- The front of a strong microscope objective; it carries the lens cell and retreats if it hits the slide.
- Datum: the barrel's mounting shoulder (z = 0); the specimen is at z = -45.
- Barrel: bore 17.4 mm from z = 1.5 down to a ledge at z = -29, then 16.5 mm to its end at z = -32.
- A fixed baffle with a 9 mm opening for the light stands at z = 1.5. The nose rests on the ledge and may rise 2 mm, where the baffle stops it.
- Spring: 14.5 mm inside, 16.5 mm outside, from z = -17 to the baffle; 3.1 N at rest, 4.4 N at full stroke.
- Lens cell: 9.95 mm body, 10 mm long, on a 0.2 mm shim at z = -41.4. Its 5.95 mm front reaches z = -44.4 or -44.7.
- No stray reflections; immersion oil at the tip.
- Two in each microscope, 8,000 a year.

The lens must return to the same axis after every knock, so the nose is guided twice. A 17.37 mm piston, 12 mm long, runs in the barrel's bore, and the 16.47 mm front runs in its end hole. Both have 0.03 mm of play. The piston's lower shoulder rests on the ledge.

Above it, a 13 mm stem passes inside the spring and ends at z = -0.5, exactly 2 mm short of the baffle. The stem is thus the stroke's limit too, and the spring never closes up.

A 10 mm bore takes the lens cell down to a seat with a 6 mm opening. The tip narrows to 8 mm and ends at z = -43.8, behind the cell's front.

All diameters are turned from C360 bar, which holds these fits. The outside is chromed, the inside blackened.

CAD program (build123d, mm):

```python
"""Sprung nose."""

from math import radians, sin, tan
from build123d import *

ACROSS = Plane.XZ  # outlines in (x, z); its normal is -y


def outline(points):
    """A face that looks up, through corners (x, y) or (x, y, radius)."""
    if sum(a[0] * b[1] - b[0] * a[1] for a, b in zip(points, [*points[1:], points[0]])) < 0:
        points = points[::-1]
    corners = []
    for before, (x, y, *r), after in zip([points[-1], *points], points, [*points[1:], points[0]]):
        at = Vector(x, y)
        a, b = ((Vector(p[:2]) - at).normalized() for p in (before, after))
        half = radians(a.get_angle(b) / 2)
        corners.append([at + a * (r[0] / tan(half)), at + (a + b).normalized() * (r[0] / sin(half) - r[0]), at + b * (r[0] / tan(half))] if r else [at])
    edges = []
    for corner, following in zip(corners, [*corners[1:], corners[0]]):
        edges += [Edge.make_three_point_arc(*corner)] if len(corner) == 3 else []
        edges += [Edge.make_line(corner[-1], following[0])]
    return Face(Wire(edges))


def revolved(outside, inside=(), mode=Mode.ADD):
    """A body about z from two rows of (diameter, z), both rising."""
    inside = inside or [(0, outside[0][1]), (0, outside[-1][1])]
    section = outline([(d / 2, z, *r) for d, z, *r in [*outside, *reversed(inside)]])
    return revolve(ACROSS * section, Axis.Z, mode=mode)


def tube(d, z0, z1):
    return [(d, z0), (d, z1)]


FINE_PLAY = 0.03
PARFOCAL = 45
RMS_LENGTH = 4.5
OBJECTIVE_BORE, NOSE_D, CELL_D, NOSE_STROKE = 17.4, 16.5, 10, 2
PISTON_L = 12
BARREL_END = {"long": -32, "short": -26.5}
WORKING = {10: 4.5, 40: 0.6, 100: 0.3}  # from the front lens to the specimen
LEDGE_Z, BAFFLE_Z = BARREL_END["long"] + 3, RMS_LENGTH - 3


def nose_profile(tip, top):
    piston = LEDGE_Z + PISTON_L
    return ([(7.4, tip), *tube(8, tip + 0.3, tip + 1.2), (NOSE_D - 2, tip + 1.6), *tube(NOSE_D - FINE_PLAY, tip + 2.6, LEDGE_Z), *tube(OBJECTIVE_BORE - FINE_PLAY, LEDGE_Z, piston), *tube(13, piston, top)],
            [*tube(6, tip, tip + 2.4), *tube(CELL_D, tip + 2.4, top)])


SPRUNG_NOSE = nose_profile(WORKING[40] - PARFOCAL + 0.6, BAFFLE_Z - NOSE_STROKE)


def turned(outside, inside=()):
    with BuildPart() as piece:
        revolved(outside, inside)
    return piece.part


result = turned(*SPRUNG_NOSE)
```
